A geared servo motor drives a carriage along a rack. Design the plate between gearbox and deck, which must let a fitter set the tooth mesh. Origin: the gearbox's axis; x points toward the rack.
- Gearbox: 80 mm pilot, and four M8 threads on a 100 mm circle, on the x and y axes. Its face must sit 20 mm above the deck, so that the pinion meets the rack.
- Deck: M10 threads at x = ±80, y = ±80, and a 104 mm hole for the pinion.
- Adjustment toward and away from the rack: at least 2.5 mm each way.
- Peak tooth force: 2.84 kN along the rack, and 1.03 kN pushing the pinion away from it.
- A lubricator 48 mm across stands 130 mm to one side, in y.
- One per machine, 25 a year.

Gearbox and deck fix the thickness at 20 mm and both screw patterns. What is left is to locate the axis well and let it move one way only.

The plate is 190 × 190, milled from 6061 tooling plate, which is flat as bought. The pilot is bored 80.02, so the gearbox is centred by its spigot and not by its screws. The four M8 screws enter from below. Their heads are sunk 9 mm, because they lie partly outside the deck's hole and would otherwise keep the plate off the deck.

The four M10 holes are slots, 11 wide, with 3 mm of travel each way toward the rack. Across the slots only the screws' clearance is left, 0.5 mm each way. Once set, friction holds it: four M10 at about 25 kN each and a coefficient of 0.15 give 15 kN, against 1.03 pushing out and 2.84 along.

CAD program (CadQuery, mm):

```python
"""Motor plate."""

import cadquery as cq

CLEAR = {3: 3.4, 4: 4.5, 5: 5.5, 6: 6.6, 8: 9, 10: 11, 12: 13.5, 20: 22}
COUNTERBORE = {6: 11, 8: 15, 10: 18, 12: 20}
LEAD_IN = 0.5
FIT = 0.02  # a seat is so much under size for a press fit, or over size for a slip fit
GEARBOX_PILOT = 80
GEARBOX_PCD = 100
GEARBOX_SCREW = 8
PLATE = 190
PLATE_T = 20
PLATE_SLOT = 80
PLATE_ADJUST = 6

plate = (
    cq.Workplane("XY")
    .rect(PLATE, PLATE)
    .extrude(-PLATE_T)
    .edges("|Z")
    .fillet(8)
    .faces(">Z")
    .workplane(origin=(0, 0, 0))
    .rarray(2 * PLATE_SLOT, 2 * PLATE_SLOT, 2, 2)
    .slot2D(PLATE_ADJUST + CLEAR[10], CLEAR[10])
    .cutThruAll()
)

# Bored seat with a lead-in
plate = (
    plate.faces(">Z")
    .workplane(origin=(0, 0, 0))
    .hole(GEARBOX_PILOT + FIT)
    .faces(">Z")
    .edges("%CIRCLE")
    .edges(cq.selectors.RadiusNthSelector(-1))
    .chamfer(LEAD_IN)
)

# Gearbox screws, sunk from below
plate = (
    plate.faces("<Z")
    .workplane(origin=(0, 0, 0))
    .polarArray(GEARBOX_PCD / 2, 0, 360, 4)
    .cboreHole(CLEAR[GEARBOX_SCREW], COUNTERBORE[GEARBOX_SCREW], GEARBOX_SCREW + 1)
)

result = plate
```
